Under each front arm of a folding quadcopter stands a leg that also closes the arm's open underside. From the arm's hinge axis, x outward and z up from the arm's underside, the ground lies at z −45.2; the arm is a channel with 1.2 mm walls that narrows from 19 mm at the hinge to 14.6 mm at x 48.5, where it ends in a round pod 23 mm across, and its bosses for 1.4 mm screws end at z 1, at (18.5, 0) and (52.1, ±7.7). The leg holds a rubber foot 4.6 mm square with a 2.4 mm peg at x 48.8, a 9 × 6 mm lamp board at x 26.5 that shines down and, at x 14 and 4.4 mm to one side, a 4 × 6 mm foam pad that presses the leads on a rib of the arm, and it takes 10 N in a hard landing, up to 25° off vertical; 100,000 are needed a year.

One ABS moulding does for leg, pod floor and arm cover, so hand assembly has one piece and three screws per arm. It is pulled along the leg, which tapers from 13 × 11.6 mm at the pod to 6.8 mm square at the foot and so leaves the mould freely.

The leg is hollow, with walls of 1.2 mm at the pod and up to 1.5 mm near the foot. At 25° the landing pushes 4.2 N sideways, 45 mm below the root: 190 N mm, or little over 1 MPa there. Stiffness and filling set the wall, not strength.

The cover is a 1 mm plate that fits inside the arm's walls with 0.15 mm of play and bears on the bosses. The pod's floor is hollowed but stays thick under its two screws, whose heads are sunk. A 4 mm hole lets the lamp shine out, and a square recess with a hole for the peg takes the rubber foot, which stands 0.9 mm below the plastic and is glued in, for its peg has 0.05 mm of play.

CAD program (CadQuery, mm):

```python
"""Front leg."""

from math import atan2, cos, radians, sin, tan
import cadquery as cq


def polar(radius, angle, about=(0, 0)):
    return (about[0] + radius * cos(radians(angle)), about[1] + radius * sin(radians(angle)))


WALL = 1.2
THIN = 1.0  # walls of the small mouldings
SMALL_CLEAR = 1.6
SMALL_HEAD = 3.1
LAMP_HOLE = 4
FRONT, REAR = -1, 1
ARM_Z = 45.2
ARM_LENGTH = 48.5
KNUCKLE_R = 9.5
BEAM_TIP = 7.3
POD_R = 11.5
POD = [(ARM_LENGTH, 0)]
COVER_SCREW, COVER_START, ARM_LAMP = [(18.5, 0)], 11.5, (26.5, 0)
POD_SCREWS, POD_SEAT = [polar(8.5, a, POD[0]) for a in (65, -65)], -0.3  # on either side of the leg
LEG_TOP = {FRONT: (41, 54, 11.6), REAR: (43, 57, 10.4)}
LEG_FOOT = {FRONT: (45.4, 52.2, 6.8), REAR: (50.6, 56.4, 5.6)}
LEG_END = {FRONT: 0.9, REAR: 1.5}  # over the floor
DISH = {FRONT: 1.5, REAR: 1.2}
PAD_SIZE, PAD_H, PAD_PEG = 4.6, 1.5, 2.4


def centred(width, length, radius, at, level):
    """A rounded rectangle at a level."""
    sketch = cq.Sketch().rect(width, length).vertices().fillet(radius)
    return sketch.moved(cq.Location((at[0], at[1], level)))


def section(s, radius, level, wall=0.0):
    """The leg's section at a level, or that of its bore inside the wall."""
    return centred(s[1] - s[0] - 2 * wall, s[2] - 2 * wall, radius - wall / 2, ((s[0] + s[1]) / 2, 0), level)


def post(places, d, start, end):
    """Round bosses or holes, d across, from one level up to another."""
    return cq.Workplane("XY", origin=(0, 0, start)).pushPoints(places).circle(d / 2).extrude(end - start)


def beam_plan(inset=0.0):
    """The beam's outline from the start of the cover to the pod."""
    root, tip = KNUCKLE_R - inset, BEAM_TIP - inset
    lean = atan2(root - tip, ARM_LENGTH)
    x, y = root * sin(lean), root * cos(lean)
    start = y + (tip - y) * (COVER_START - x) / (ARM_LENGTH - x)
    return [(COVER_START, -start), (ARM_LENGTH, -tip), (ARM_LENGTH, tip), (COVER_START, start)]


def foot(end):
    return ((LEG_FOOT[end][0] + LEG_FOOT[end][1]) / 2, 0)


end = FRONT

sole, play = LEG_END[end] - ARM_Z, WALL + 0.15

leg = (
    cq.Workplane("XY")
    .placeSketch(section(LEG_TOP[end], 3.4, -DISH[end]), section(LEG_FOOT[end], 1.7, sole))
    .loft(ruled=True)
    .faces("<Z")
    .edges()
    .chamfer(0.45)
)
dish = cq.Solid.makeCone(
    POD_R,
    POD_R - DISH[end] * tan(radians(8)),
    DISH[end],
    pnt=cq.Vector(ARM_LENGTH, 0, 0),
    dir=cq.Vector(0, 0, -1),
)
part = (
    leg.union(cq.Workplane(obj=dish))
    .union(cq.Workplane("XY").polyline(beam_plan(play)).close().extrude(THIN))
    .union(post(POD, 2 * (POD_R - play), 0, THIN))
)

# the floor stays thick under the screws
recess = post(POD, 2 * (POD_R - play - THIN), 0, THIN).cut(post(POD_SCREWS, SMALL_HEAD + 1.8, 0, THIN))
part = part.cut(recess)

bore = (
    cq.Workplane("XY")
    .placeSketch(section(LEG_TOP[end], 3.4, 0, 1.1), section(LEG_FOOT[end], 1.7, sole + 4.2, 1.1))
    .loft(ruled=True)
)
mouth = cq.Workplane("XY").placeSketch(section(LEG_TOP[end], 3.4, 0, 1.1)).extrude(THIN)
part = part.cut(bore).cut(mouth)

part = (
    part.cut(post(POD_SCREWS, SMALL_HEAD, -DISH[end], POD_SEAT))
    .cut(post(COVER_SCREW + POD_SCREWS, SMALL_CLEAR, POD_SEAT, THIN))
    .cut(post([ARM_LAMP], LAMP_HOLE, 0, THIN))
)

pad_seat = (
    cq.Workplane("XY")
    .placeSketch(centred(PAD_SIZE + 0.1, PAD_SIZE + 0.1, 1, foot(end), sole - 1))
    .extrude(PAD_H - ARM_Z - (sole - 1))
)
part = part.cut(pad_seat).cut(post([foot(end)], PAD_PEG + 0.05, sole, PAD_H + 1.6 - ARM_Z))

result = part
```
